Two long members carry the payload deck above the vehicle's shell. Sizes: x from the vehicle's middle, forward negative, z from the ground.

Each one rests on two feet with flat tops at z 343 and an upright M6 thread, 16 deep, at x -401 and 221. On top of it stand two rubber mounts at x -419 and 318, with their undersides at z 373; each has a 17 mm hexagon end and an M6 stud 7 mm long. The front mount brings 200 N and the rear one 100 N, three times that at a shock. The customer's integrator wants to hang his own brackets somewhere along the length without drilling. It is hosed down often. We need sixty a year.

The feet and the mounts leave exactly 30 mm of height. That is a stock size of slotted profile, so I saw it from 30 x 30 in 6063 and anodise it.

The slots, 8.2 mm wide, lie above and below. The upper one takes a nut for each mount's stud; the lower one stays open for the integrator's brackets.

It runs from x -430 to 335, 765 mm in all. The ends pass the mounts by 11 and 17 mm, so the slot nuts stay fully inside.

The rear mount overhangs its foot by 97 mm. At a shock that is 300 N × 97 mm = 29 N m. The two 2.2 mm side walls alone offer 660 mm³, which makes 44 MPa, far below yield.

At each foot the upper slot is opened to 11 mm, so that an M6 cap head sinks to the slot's floor and stays below the top. A 6.6 mm hole goes on through.

CAD program (CadQuery, mm):

```python
"""Rail. x is the brief's; z counts from the rail's own middle, 358 above the ground."""

import cadquery as cq

FRAME_T = 3.04
HULL_X = 415
OUTRIGGER_X = 235
TAB_HOLE = 11
RAIL = 30
RAIL_X0 = -430
RAIL_X1 = 335
SLOT_W, SLOT_LIP, SLOT_ROOM, SLOT_DEEP, RAIL_BORE = 8.2, 2.2, 16.5, 9, 6.8  # slot 8 profile
CLEAR = {3: 3.4, 4: 4.5, 5: 5.5, 6: 6.6, 8: 9}

TAB_X = FRAME_T + TAB_HOLE  # from the nearest plate of the vehicle's frame to each foot's screw
FEET_X = (TAB_X - HULL_X, OUTRIGGER_X - TAB_X)


def mirrored(half, axis):
    return [*half, *[tuple(-v if k == axis else v for k, v in enumerate(p)) for p in half[::-1]]]


def rail_section():
    """The outline, and the two voids, of a 30 x 30 profile with two slots."""
    h, lip, floor = RAIL / 2, RAIL / 2 - SLOT_LIP, RAIL / 2 - SLOT_DEEP
    quarter = [(4, floor), (SLOT_ROOM / 2, floor + 3), (SLOT_ROOM / 2, lip), (SLOT_W / 2, lip), (SLOT_W / 2, h), (h - 1, h), (h, h - 1)]
    void = [(6, -4), (10.5, -7.5), (10.5, -lip), (lip, -lip), (lip, lip), (10.5, lip), (10.5, 7.5), (6, 4)]
    return mirrored(mirrored(quarter, 1), 0), [void, [(-y, z) for y, z in void]]


shape, voids = rail_section()
rail = (
    cq.Workplane("YZ", origin=(RAIL_X0, 0, 0))
    .polyline(shape).close()
    .polyline(voids[0]).close()
    .polyline(voids[1]).close()
    .moveTo(0, 0).circle(RAIL_BORE / 2)
    .extrude(RAIL_X1 - RAIL_X0)
)
rail = (
    rail.copyWorkplane(cq.Workplane("XY", origin=(0, 0, RAIL / 2)))
    .pushPoints([(x, 0) for x in FEET_X])
    .cboreHole(CLEAR[6], 11, SLOT_DEEP)
)

result = rail
```
